In a four-wheeled toy car this gear links the front and rear wheels of one side, so that both turn the same way. Heights in mm count outward from the gear wall.

- Runs on a fixed steel pin, 1.5 across.
- Two acetal wheel gears, one each side, centres 19.5 away: 32 teeth, module 0.6, 20°, shift +0.25, teeth from 0.3 to 3.0.
- An acetal pinion drives it from above, centre 12.36 away: 8 teeth, module 0.6, shift +0.35, from 0.1 to 3.4.
- Cover: inner face at 3.4, with a ring groove round the pin, 4.0 to 6.8 across and 0.6 deep.
- Greased, up to 450 rpm.
- Worst case: one wheel is twisted against the other with 0.34 N·m.
- Yearly need: 400,000.

All three mates are acetal. Nylon is chosen because unlike plastics wear less against each other. The gear is injection moulded.

With 32 teeth and a shift of +0.25 it fills both 19.5 mm centre distances. When the wheels are twisted, each mesh carries 0.34 / 0.00975 = 35 N. Both forces push the same way, so the pin takes 70 N. The teeth are 2.7 mm wide and see about 41 MPa at the root, which the twist test has to prove in nylon.

The hub is longer than the teeth, from 0.1 to 3.3 mm. It keeps the rim off wall and cover and leaves 0.2 mm of float. The bore is 1.7 mm.

On the cover's side the hub widens to 6.4 mm. The gate goes there, opposite the ring groove, so that its scar touches nothing. The web is sunk 0.5 mm on both faces for even cooling.

The part in build123d (millimetres):

```python
"""Idler."""

import math
from build123d import *

LEAD = 0.3  # lead-in of bores and shaft ends
FIT = 0.1  # play a side between mouldings
MODULE, PRESSURE_ANGLE, BACKLASH = 0.5, 20, 0.1
IDLER_TEETH = 32
AXLE_MODULE, AXLE_SHIFT = 0.6, 0.25
INNER_ROW = (0.3, 3)
GATE_R = 2.7
CASE_LOW = 3.4
GEAR_BORE = 1.7
GEAR_HUB_D = 3.6
UP = (0, 0, 1)
DOWN = (0, 0, -1)


def rod(at, way, d, length):
    return Solid.make_cylinder(d / 2, length, Plane(at, z_dir=way))


def bore(at, way, d, depth, lead=LEAD):
    """A hole with a lead-in at its mouth."""
    return rod(at, way, d, depth).fuse(Solid.make_cone(d / 2 + lead, d / 2, lead, Plane(at, z_dir=way)))


def prism(sketch, plane, start, end):
    """The sketch, laid on the plane and drawn along its normal from start to end."""
    return Compound([Solid.extrude(plane.offset(start) * face, plane.z_dir * (end - start)) for face in sketch.faces()])


def tip_radius(teeth, shift, module=MODULE):
    return module * (teeth / 2 + shift + (1 if teeth > 12 else 0.8))


def toothed(teeth, shift, module):
    """An involute spur gear with round roots and one tooth on +x."""
    alpha, pitch = math.radians(PRESSURE_ANGLE), module * teeth / 2
    base, root, tip = pitch * math.cos(alpha), pitch + module * (shift - 1.25), tip_radius(teeth, shift, module)
    half = (module * (math.pi / 2 + 2 * shift * math.tan(alpha)) - BACKLASH / 2) / 2 / pitch + math.tan(alpha) - alpha

    def flank(r):
        roll = math.acos(min(base / r, 1))
        return half - math.tan(roll) + roll

    def polar(r, a):
        return r * math.cos(a), r * math.sin(a)

    foot, step = root + 0.25 * module, 2 * math.pi / teeth
    radii = [foot + (tip - foot) * k / 4 for k in range(5)]
    edges = []
    for a in (k * step for k in range(teeth)):
        rising, falling = [polar(r, a - flank(r)) for r in radii], [polar(r, a + flank(r)) for r in reversed(radii)]
        edges += [Edge.make_spline([Vector(p) for p in rising]), Edge.make_line(rising[-1], falling[0]), Edge.make_spline([Vector(p) for p in falling]),
                  Edge.make_three_point_arc(falling[-1], polar(root, a + step / 2), polar(foot, a + step - flank(foot)))]
    return Face(Wire(edges))


def teeth_row(teeth, shift, z0, z1, module=MODULE):
    return prism(toothed(teeth, shift, module), Plane.XY, z0, z1)


def web_recesses(teeth, shift, row, hub_d, module=MODULE):
    """Both faces of a large gear are sunk between hub and rim."""
    with BuildSketch() as ring:
        Circle(tip_radius(teeth, shift, module) - 5 * module)
        Circle(hub_d / 2, mode=Mode.SUBTRACT)
    return [prism(ring.sketch, Plane.XY, row[0], row[0] + 0.5), prism(ring.sketch, Plane.XY, row[1] - 0.5, row[1])]


with BuildPart() as gear:
    add(teeth_row(IDLER_TEETH, AXLE_SHIFT, *INNER_ROW, AXLE_MODULE))
    add(web_recesses(IDLER_TEETH, AXLE_SHIFT, INNER_ROW, GEAR_HUB_D + 0.6, AXLE_MODULE), mode=Mode.SUBTRACT)
    add(rod((0, 0, FIT), UP, GEAR_HUB_D + 0.6, CASE_LOW - 2 * FIT))
    add(rod((0, 0, CASE_LOW - FIT), DOWN, 2 * GATE_R + 1, 1))
    add(bore((0, 0, FIT), UP, GEAR_BORE, CASE_LOW), mode=Mode.SUBTRACT)

result = gear.part
```
